Two million a year are needed of a carrier that holds the eight 0.5 mm spring wires of one RJ45 port and guides their tails into a circuit board. In mm, x is measured from the port's middle, y forward from the jack's pegs, and z from 0.4 above the board. Wire n runs level at x = (4.5 - n) x 1.02, z 11.65, and drops to x = (4.5 - n) x 1.27, at y -6.35 for odd n and -8.89 for even. Under a plug each wire twists its seat with about 8 N mm. The carrier enters from the rear a chamber 11.9 wide, z 1.1 to 12.15, between y -10.28 and -2.9. Below it is a bay 13.15 wide, up to z 1.65, ending at y -5.7. Openings in the front wall, x 4.47 to 5.95 and z 5.7 to 8.6 on each side, lead between side walls, at x 5.89 where they are closest, to ledges at y 0.9 that can hold it; past these there is room out to x 6.44, from z 5.8 to 8.2. Plugs reach y 2. It must survive wave soldering and meet UL 94 V-0.

The wires go in from above, so the piece is open at the top: grooves in a 2.2 thick shelf, a well where the wires fan out, and a foot with funnelled holes of 0.62. All of it can be injection moulded in PBT-GF30 V-0 with the mould opening along the tails.

The lands between the grooves are moulded up to z = 12.48. A hot bar presses them to 12.15, which moves 0.5 x 0.33 = 0.165 mm² of resin over each wire. The cap is only 0.25 thick, but the chamber's roof lies within 0.03 of it and backs it against the wire's twist.

Two arms reach through the openings and hook behind the ledges by about 0.3. They are 0.8 thick and 5.7 long and bend 0.34 in passing, a strain of 1.3%. The foot's front edge stops against the end of the bay. Below the arms the front leans back by 3°, where the mould's parting steps up.

The model, in CadQuery:

```python
"""Insert, drawn as staked. As moulded, its grooves are open; a hot bar then presses their lands down over the wires."""

from math import radians, tan
import cadquery as cq

DEPTH = 21
HEIGHT = 13.25
FACE = DEPTH / 2
DRAFT = 0.5
PLAY, FIT = 0.02, 0.1  # where the shield is closed onto the housing; a side between mouldings
BEAM_PITCH = 1.02
WAYS, FILLED = range(10), range(1, 9)  # the foot has ten pockets; ways 1 to 8 take wires
TAIL_STEP = 1.27
ROWS_Y = (-8.89, -6.35)
SHEET = 0.2
SKIN = SHEET + PLAY
REAR = SKIN - FACE
UNDER = SKIN
GROOVE_Y = 0.9
BAY_W, BAY_Y = 13.15, -5.7
BAY_Z = 1.65
CHAMBER_W, CHAMBER_FLOOR, CHAMBER_TOP = 11.9, 1.1, 12.15
FOOT_W, FOOT_Z = BAY_W - 2 * FIT, BAY_Z - 2 * FIT
POCKET_W, POCKET_L, POCKET_H = 1, 0.8, 0.4
TOWER_W, TOWER_Y = CHAMBER_W - FIT, -4.7
TOWER_Z = (CHAMBER_FLOOR, CHAMBER_TOP)  # it wedges between floor and roof, and the roof backs the stake
WELL_W, WELL_Y = 9.7, (-9.3, -5.7)
SHELF_W, SHELF_Y = 9.2, -3.5
ARM_X, ARM_T, ARM_Z, ARM_H = TOWER_W / 2 - FIT, 0.8, 6.7, 1.6
HOOK, HOOK_L, HOOK_LAND, OVERTRAVEL = 0.43, 0.9, 0.15, 0.1
SHUT_OFF = 3  # degrees by which the tower's front leans under the arms, where the mould's parting steps up
WAIST_Z = ARM_Z - ARM_H / 2
WAIST_Y = TOWER_Y - (WAIST_Z - CHAMBER_FLOOR) * tan(radians(DRAFT))
TOE_Y = WAIST_Y - (WAIST_Z - CHAMBER_FLOOR) * tan(radians(SHUT_OFF))
TAIL_HOLE, FUNNEL_D, FUNNEL_H = 0.62, 1.25, 0.5
WIRE = 0.5
LEG_Z = 11.65


def beam_x(way):
    return (4.5 - way) * BEAM_PITCH


def tail_xy(way):
    return (4.5 - way) * TAIL_STEP, ROWS_Y[way % 2]


def band(z, width, low, high):
    """A rectangle about x at height z, between two values of y."""
    return cq.Workplane("XY", origin=(0, (low + high) / 2, z)).rect(width, high - low)


base, top = TOWER_Z
root, catch = (TOWER_Y + WELL_Y[1]) / 2, GROOVE_Y + OVERTRAVEL

# foot
insert = band(UNDER, FOOT_W, REAR, BAY_Y).extrude(FOOT_Z - UNDER)

# tower
insert = insert.union(band(base, TOWER_W, REAR, TOWER_Y).extrude(top - base, taper=DRAFT))

# its front leans back under the arms
insert = insert.cut(
    cq.Workplane("YZ")
    .polyline([(TOE_Y, base), (SHELF_Y, base), (WAIST_Y, WAIST_Z)])
    .close()
    .extrude(TOWER_W, both=True)
)

# shelf, drafted both ways from the arms' underside
lean = (WAIST_Z - base) * tan(radians(DRAFT))
lower_shelf = (
    band(base, SHELF_W - 2 * lean, ROWS_Y[1] + lean, SHELF_Y - lean)
    .workplane(offset=WAIST_Z - base)
    .rect(SHELF_W, SHELF_Y - ROWS_Y[1])
    .loft()
)
upper_shelf = band(WAIST_Z, SHELF_W, ROWS_Y[1], SHELF_Y).extrude(top - WAIST_Z, taper=DRAFT)
insert = insert.union(lower_shelf).union(upper_shelf)

# well in which the wires fan out
flare = HEIGHT * tan(radians(DRAFT))
insert = insert.cut(
    band(FOOT_Z, WELL_W, *WELL_Y)
    .workplane(offset=HEIGHT)
    .rect(WELL_W + 2 * flare, WELL_Y[1] - WELL_Y[0] + 2 * flare)
    .loft()
)

# latch arms
arm = (
    cq.Workplane("XY", origin=(0, 0, ARM_Z))
    .polyline([
        (ARM_X - ARM_T, root), (ARM_X, root), (ARM_X, catch), (ARM_X + HOOK, catch), (ARM_X + HOOK, catch + HOOK_LAND),
        (ARM_X, catch + HOOK_L), (ARM_X - ARM_T, catch + HOOK_L),
    ])
    .close()
    .extrude(ARM_H / 2, both=True)
)
insert = insert.union(arm).union(arm.mirror("YZ"))

# grooves for the wires
insert = insert.cut(
    cq.Workplane("XZ", origin=(0, SHELF_Y, 0))
    .pushPoints([(beam_x(way), LEG_Z) for way in FILLED])
    .circle(WIRE / 2)
    .extrude(SHELF_Y - ROWS_Y[1])
)

# tail holes
tails = [tail_xy(way) for way in FILLED]
insert = insert.cut(
    cq.Workplane("XY", origin=(0, 0, UNDER))
    .pushPoints(tails)
    .circle(TAIL_HOLE / 2)
    .extrude(FOOT_Z - UNDER)
)

# funnels in the well's floor
funnel = cq.Solid.makeCone(TAIL_HOLE / 2, FUNNEL_D / 2, FUNNEL_H)
funnels = (
    cq.Workplane("XY", origin=(0, 0, FOOT_Z - FUNNEL_H))
    .pushPoints(tails)
    .eachpoint(lambda loc: funnel.moved(loc), useLocalCoordinates=True)
)
insert = insert.cut(band(0, WELL_W, *WELL_Y).extrude(FOOT_Z).intersect(funnels))

# pockets at all ten ways
insert = insert.cut(
    cq.Workplane("XY", origin=(0, 0, UNDER))
    .pushPoints([tail_xy(way) for way in WAYS])
    .rect(POCKET_W, POCKET_L)
    .extrude(POCKET_H)
)

result = insert
```
